- Carries three objectives of a toy microscope and clicks each into line. Turned by a child's fingers.
- Datum: a point on the turning axis where all objective axes meet; depths run down the axis, mm.
- Above: a fixed flat seat at depth 25, radius 18.8, with three dimples at radius 14.5, at 0°, 120° and 240°.
- Centre: a fixed post, diameter 5.3 tapering to 5.0 at depth 35, where a 7 mm washer is screwed tight against it.
- Clicks: three 3 mm balls, centres at depth 26.05 when home, on springs 2.7 across and 7.5 long as fitted, 1.4 N each.
- Objectives: axes lean 20° outward, at 60°, 180° and 300° when the balls are home. Each has a spigot 9.4 across and 1.8 long above an 11.6 shoulder, which lies 39.3 from the datum. Each is put in from below and glued. A mould mark up to 0.5 high stands on the shoulder's side, to be turned toward the centre.
- 200,000 a year.

The objectives' places and the clicks must keep one relation, so a single ABS moulding holds both. It is a dish 43 mm across, wide enough for fingers to turn by the rim.

The washer clamps the post, not the dish. The top lies 0.15 mm below the seat and the hub ends 0.1 mm short of the washer, so the dish turns freely however hard the screw is driven. The bore clears the post by about 0.1 mm all round.

The ball pockets lie between the objectives, where there is room for posts 5.6 mm across. They are 3.12 mm wide at the mouth and 9.5 mm deep, which sets the springs to 7.5 mm.

Each objective's socket is 9.46 mm wide, a close fit on the 9.4 spigot, with a flat for the shoulder. The fit only centres the objective; the glue keeps it from dropping out. A notch 2.4 mm wide on the hub's side takes the mould mark. The sockets flare at both ends, so the two mould halves can meet inside them and no angled cores are needed.

CAD program (FreeCAD, mm):

```python
"""Turret."""

import FreeCAD as App
import Part
from FreeCAD import Vector
from math import cos, radians, sin, sqrt, tan

PLAY = 0.2  # running fits
SNUG = 0.06  # on the diameter of a seat that centres the optics
DRAFT = 0.75  # walls that look straight lean by this much
BOSS = 5
GATE_ROOM = 0.6  # left free for a gate's stub, which stands up to 0.5 proud
LEAN = 20
RIM_END = 25
TURRET_TOP, TURRET_WAIST, TURRET_R, SOCKET, SOCKET_D, HUB_END = RIM_END + 0.15, 31.6, 21.6, 39.3, 9.4, 35
GATE_NOTCH_W = 2.4  # on the hub's side of each socket; the objective goes in with its gate's stub there
DETENT_R = 14.5
BALL_D = 3
DIMPLE_D = 2.3
DIMPLE_ANGLE = 32
DETENT_D = 2.7
DETENT_WIRE = 0.3
DETENT_L = 7.5
OBJECTIVES = {"Short": (12.5, 12.2), "Middle": (18, 8), "Long": (21, 5.4)}  # barrel length; lens radius for 100x, 170x and 260x in all
INDEX = 360 / len(OBJECTIVES)
RING_D = 11.6
SPIGOT_H = 1.8


def turn(*points):
    """Revolves a profile of (radius, height) corners."""
    corners = [Vector(x, 0, z) for x, z in points]
    face = Part.Face(Part.makePolygon(corners + corners[:1]))
    return face.revolve(Vector(0, 0, 0), Vector(0, 0, 1), 360)


def pin(d, end, taper=DRAFT):
    """A drafted round pin from the turret's top down to a height, at the first detent."""
    end_r = d / 2 - (-TURRET_TOP - end) * tan(radians(taper))
    return turn((0, -TURRET_TOP), (d / 2, -TURRET_TOP), (end_r, end), (0, end)).translated(Vector(DETENT_R, 0, 0))


def index(tool, k):
    """Turns a tool to the place of objective k."""
    return tool.rotated(Vector(0, 0, 0), Vector(0, 0, 1), INDEX * k)


DIMPLE_DEPTH = DIMPLE_D / 2 * tan(radians(DIMPLE_ANGLE))  # greased cones, which let the balls out and draw them to the middle
BALL_Z = DIMPLE_DEPTH - RIM_END - BALL_D / 2 / cos(radians(DIMPLE_ANGLE))
DETENT_FLOOR = BALL_Z - sqrt(BALL_D**2 - (DETENT_D - 2 * DETENT_WIRE) ** 2) / 2 - DETENT_L


def socket(tool, k):
    """Moves a tool to the seat of objective k in the turret."""
    return index(tool.translated(Vector(0, 0, -SOCKET)).rotated(Vector(0, 0, 0), Vector(0, 1, 0), LEAN), k)


def round_corner(before, corner, after, radius):
    """The start, middle and end of the arc that rounds a corner."""
    a = (before - corner).normalize()
    b = (after - corner).normalize()
    half = a.getAngle(b) / 2
    reach = radius / tan(half)
    middle = corner + (a + b).normalize() * (radius / sin(half) - radius)
    return corner + a * reach, middle, corner + b * reach


def rectangle(length, width, x, z):
    """A level rectangle centred at (x, 0, z)."""
    corners = [
        Vector(x - length / 2, -width / 2, z),
        Vector(x + length / 2, -width / 2, z),
        Vector(x + length / 2, width / 2, z),
        Vector(x - length / 2, width / 2, z),
    ]
    return Part.makePolygon(corners + corners[:1])


r = (SOCKET_D + SNUG) / 2

room = turn((4.1, -TURRET_TOP), (19.2, -TURRET_TOP), (19.1, -31.9), (11.2, -38), (4.3, -38.8))
socket_wall = turn((0, SPIGOT_H), (6.3, SPIGOT_H), (9.8, -2), (0, -2))
for k in range(len(OBJECTIVES)):
    room = room.cut(socket(socket_wall, k))
room = room.cut(
    turn((0, -TURRET_TOP), (4.1, -TURRET_TOP), (4.25, -HUB_END + 1.8), (5.6, -HUB_END + 1), (5.7, -40), (0, -40))
)
detent_wall = pin(BALL_D + 2.6, -SOCKET, -DRAFT)
for k in range(len(OBJECTIVES)):
    room = room.cut(index(detent_wall, k))

corners = [
    Vector(BOSS / 2 + 0.25, 0, -TURRET_TOP),
    Vector(20.6, 0, -TURRET_TOP),
    Vector(TURRET_R, 0, -TURRET_WAIST - 0.4),
    Vector(12, 0, -39.7),
    Vector(3.9, 0, -40.6),
    Vector(3.8, 0, -HUB_END + 0.1),
    Vector(BOSS / 2 + 0.1, 0, -HUB_END + 0.1),
]
waist = round_corner(corners[1], corners[2], corners[3], 1)
base = round_corner(corners[2], corners[3], corners[4], 10)
profile = Part.Wire(
    [
        Part.Arc(*waist).toShape(),
        Part.LineSegment(waist[2], base[0]).toShape(),
        Part.Arc(*base).toShape(),
        Part.makePolygon([base[2]] + corners[4:] + corners[:2] + [waist[0]]),
    ]
)
p = Part.Face(profile).revolve(Vector(0, 0, 0), Vector(0, 0, 1), 360).cut(room)

detent = pin(BALL_D + 0.12, DETENT_FLOOR)  # for springs and balls
for k in range(len(OBJECTIVES)):
    p = p.cut(index(detent, k))

seat = turn((0, 3), (r + 0.6, 3), (r, 1.75), (r, 0), (RING_D / 2 + 0.05, 0), (RING_D / 2 + 1.2, -3), (0, -3))
notch_l = GATE_ROOM + PLAY
notch_flare = 2 * 3 * tan(radians(LEAN + 1))
notch_x = RING_D / 2 + (GATE_ROOM - PLAY) / 2
notch = Part.makeLoft(
    [
        rectangle(notch_l, GATE_NOTCH_W, notch_x, PLAY),
        rectangle(notch_l + notch_flare, GATE_NOTCH_W + notch_flare, notch_x, PLAY - 3),
    ],
    True,
    True,
)
for k in range(len(OBJECTIVES)):
    p = p.cut(socket(seat, k)).cut(socket(notch, k))

result = p.removeSplitter()
Part.show(result)
```
